A sonar head stands on top of an underwater vehicle's foam float, where it can strike a roof. The part wanted here holds the sonar down and carries its guard.

- Datum: the sonar's axis and the float's top face.
- The sonar's flange, 66 mm across, is sunk flush in a 67 mm recess. Above it the body is 56 mm across.
- The guard is two crossed hoops of 5 mm stainless rod (316). Their four feet stand on a 39 mm radius at 45°, 135°, 225° and 315°.
- Four 4.2 mm screws go into the foam on an 86 mm circle, at 0°, 90°, 180° and 270°.
- It stays in sea water unpainted. Ten a year.

One flat ring can do both jobs, since flange and float are level. I cut it by laser from 3 mm 316, the hoops' own steel, so that they can be welded in.

The bore is 57 mm. It clears the sonar's body by 0.5 mm all round and covers 4.5 mm of the flange, which is thus held without screws of its own. The four feet stand in 5.3 mm holes, halfway between the screws, so a blow on a hoop is shared by the two nearest.

The outside is 100 mm: that leaves 4.8 mm of metal beyond the 4.5 mm screw holes, and rests the ring on firm foam well outside the recess. All holes come from the same cut, with no second set-up.

CAD program (FreeCAD, mm):

```python
"""Guard ring."""

import math

import FreeCAD as App
import Part
from FreeCAD import Vector

CLEAR = {3: 3.4, 4: 4.5, 5: 5.5, 6: 6.6, 8: 9}
SONAR_R = 28
RING_D = 100
RING_T = 3
RING_PCD = 86
GUARD_D = 5
GUARD_R = 39


def polar(radius, angle):
    a = math.radians(angle)
    return Vector(radius * math.cos(a), radius * math.sin(a), 0)


RING_SCREWS = [polar(RING_PCD / 2, a) for a in range(0, 360, 90)]

plate = Part.makeCylinder(RING_D / 2, RING_T)
holes = [Part.makeCylinder(SONAR_R + 0.5, RING_T)]
holes += [Part.makeCylinder(CLEAR[4] / 2, RING_T, p) for p in RING_SCREWS]
holes += [
    Part.makeCylinder(GUARD_D / 2 + 0.15, RING_T, polar(GUARD_R, a))
    for a in range(45, 360, 90)
]

result = plate.cut(holes)
Part.show(result)
```
